Design the upright pivot of a small caster under a cleaning robot. Take z = 0 at the lower mouth of the chassis bore, with z upward.

The bore is plastic, 3.2 mm across and 11.3 mm long. Below it, the caster's acetal turret ends at z −1, with a 2.98 mm hole down to z −7.1. The turret must turn endlessly with the pivot and must stay on when the robot is picked up. Around the turret's top there is a free space 8 mm across; above the bore nothing may pass z 16.

The roller touches the floor 6 mm behind the pivot. It normally carries 1 to 3 N, but 21 N if the robot is set down nose first. Swivel friction must be low enough for the roller to trail by itself. There is grease, some dust and damp. 100,000 a year.

The caster swivels only if friction at the pivot is small beside the floor's pull on the 6 mm trail. So the stem is thin, 3 mm, and runs in the full 11.3 mm of the bore. The nose-first load bends it with 21 N x 6 mm = 126 N mm, which gives 48 MPa in a 3 mm shank. Steel carries that easily; a plastic pin this thin would work close to its strength.

A collar 5 mm across and 1 mm thick takes the weight under the bore and also sets the depth in the turret. Below it, 5.5 mm of shank press into the 2.98 mm hole. At the top, a groove 2.3 mm in diameter and 0.7 mm wide takes a standard E-clip, with 0.3 mm of end play.

Cold heading forms the shank and collar from wire with hardly any waste. The groove is too deep to roll, so it is turned afterwards. Both ends are chamfered for assembly.

CAD program (CadQuery, mm):

```python
"""Caster stem. Here z counts up from the floor: the bore's lower mouth, z = 0 in the brief, is at z = 31.5."""

import cadquery as cq

PLAY = 0.2
LEAD_IN = 0.4
STEM_D = 3
STEM_Z = (25, 45)
STEM_BORE_Z = (31.5, 42.8)
STEM_COLLAR_D = 5
STEM_COLLAR = 1
COLLAR_Z = STEM_BORE_Z[0] - STEM_COLLAR
CLIP_GROOVE = 2.3
CLIP_GROOVE_WIDE = 0.7
CLIP_Z = STEM_BORE_Z[1] + PLAY


def turned(*points):
    """The solid of a section (radius, z) about z."""
    return cq.Workplane("XZ").polyline(points).close().revolve(360, (0, 0, 0), (0, 1, 0))


STEM_PROFILE = ((0, STEM_Z[0]), (STEM_D / 2 - 0.3, STEM_Z[0]), (STEM_D / 2, STEM_Z[0] + LEAD_IN), (STEM_D / 2, COLLAR_Z), (STEM_COLLAR_D / 2, COLLAR_Z), (STEM_COLLAR_D / 2, STEM_BORE_Z[0]),
                (STEM_D / 2, STEM_BORE_Z[0]), (STEM_D / 2, STEM_Z[1] - LEAD_IN), (STEM_D / 2 - LEAD_IN, STEM_Z[1]), (0, STEM_Z[1]))

clip_groove = (
    cq.Workplane("XY", origin=(0, 0, CLIP_Z))
    .circle((STEM_D + 1) / 2)
    .circle(CLIP_GROOVE / 2)
    .extrude(CLIP_GROOVE_WIDE)
)

stem = turned(*STEM_PROFILE).cut(clip_groove)

result = stem
```
